- Hand-operated valve spindle: shut, it holds the load of a hydraulic press; opened, it lets the oil back to the tank.
- Distances are outward from the seat, with the valve shut.
- Seat: a 3 mm hole with a coned land up to 4 mm across, 90 degrees. Oil at up to 66.9 MPa comes through it.
- Valve bore 11 mm; a 4 mm return hole enters it from the side, centred at 2.5 mm. M12 x 1 thread from 5 to 24 mm.
- Gland: from 17 to 30.5 mm, 8 mm bore, with a 1.5 mm lead-in at its inner end. A 5.5 x 1.5 mm O-ring must seal here against tank pressure.
- Knob: 8 mm bore from 34.5 to 52.5 mm, with a 3 mm spring pin at 40.5 mm.
- Two turns open it fully; it must not come out.
- Hand torque 3 Nm. Damp air outside. 1,500 a year.

Oil pushes on the land with 66.9 × 12.6 = 840 N. On an M12 x 1 thread, 3 Nm gives roughly 3,000 / (0.2 × 12) = 1,250 N, so a hand can shut it. The fine thread does not turn back under the load.

The spindle is turned from 42CrMo4. Its 90 degree cone is induction-hardened and ground, since it closes on the same narrow land each time. The whole spindle is then blackened.

Behind the cone the spindle is 7 mm thick. That leaves 2 mm all round in the bore for oil on its way to the return hole.

The thread ends at 15 mm and the gland begins at 17 mm. After 2 mm, or two turns, the shoulder meets the gland and the screw cannot come out.

The O-ring's groove lies at 22 to 24 mm, so the ring stays inside the gland's bore whether the valve is open or shut. Its 5.6 mm root squeezes the ring by a fifth. The 7.9 mm stem ends flush with the knob.

The model, in CadQuery:

```python
"""Release screw."""

import cadquery as cq

KNOB_X = 59.5
KNOB_PIN_D = 3
KNOB_PIN_Z = 6
RELEASE_SEAT = 25
RELEASE_LAND_D = 4
NEEDLE = RELEASE_LAND_D - 2, RELEASE_LAND_D + 3, -1, 1.5
STEM_D, STEM_L, RELEASE_THREAD, STEM_RING_ROOT, STEM_RING_W, STEM_RING_Z = 8, 52.5, (7, 15), 5.6, 2, 22
CHAMFER = 0.7

tip_r, neck_r = NEEDLE[0] / 2, NEEDLE[1] / 2
thread_r = 12 / 2  # M12 x 1
stem_r = (STEM_D - 0.1) / 2
ring_r = STEM_RING_ROOT / 2

# Half section: radius, height
profile = [
    (0, NEEDLE[2]),
    (tip_r, NEEDLE[2]),
    (neck_r, NEEDLE[3]),
    (neck_r, RELEASE_THREAD[0]),
    (thread_r - CHAMFER, RELEASE_THREAD[0]),
    (thread_r, RELEASE_THREAD[0] + CHAMFER),
    (thread_r, RELEASE_THREAD[1] - CHAMFER),
    (thread_r - CHAMFER, RELEASE_THREAD[1]),
    (stem_r, RELEASE_THREAD[1]),
    (stem_r, STEM_RING_Z),
    (ring_r, STEM_RING_Z),
    (ring_r, STEM_RING_Z + STEM_RING_W),
    (stem_r, STEM_RING_Z + STEM_RING_W),
    (stem_r, STEM_L - CHAMFER),
    (stem_r - CHAMFER, STEM_L),
    (0, STEM_L),
]

screw = cq.Workplane("XZ").polyline(profile).close().revolve(360, (0, 0, 0), (0, 1, 0))

# Cross hole for the knob pin
pin_hole = (
    cq.Workplane("YZ", origin=(0, 0, KNOB_X - RELEASE_SEAT + KNOB_PIN_Z))
    .circle(KNOB_PIN_D / 2)
    .extrude(STEM_D, both=True)
)

result = screw.cut(pin_hole)
```
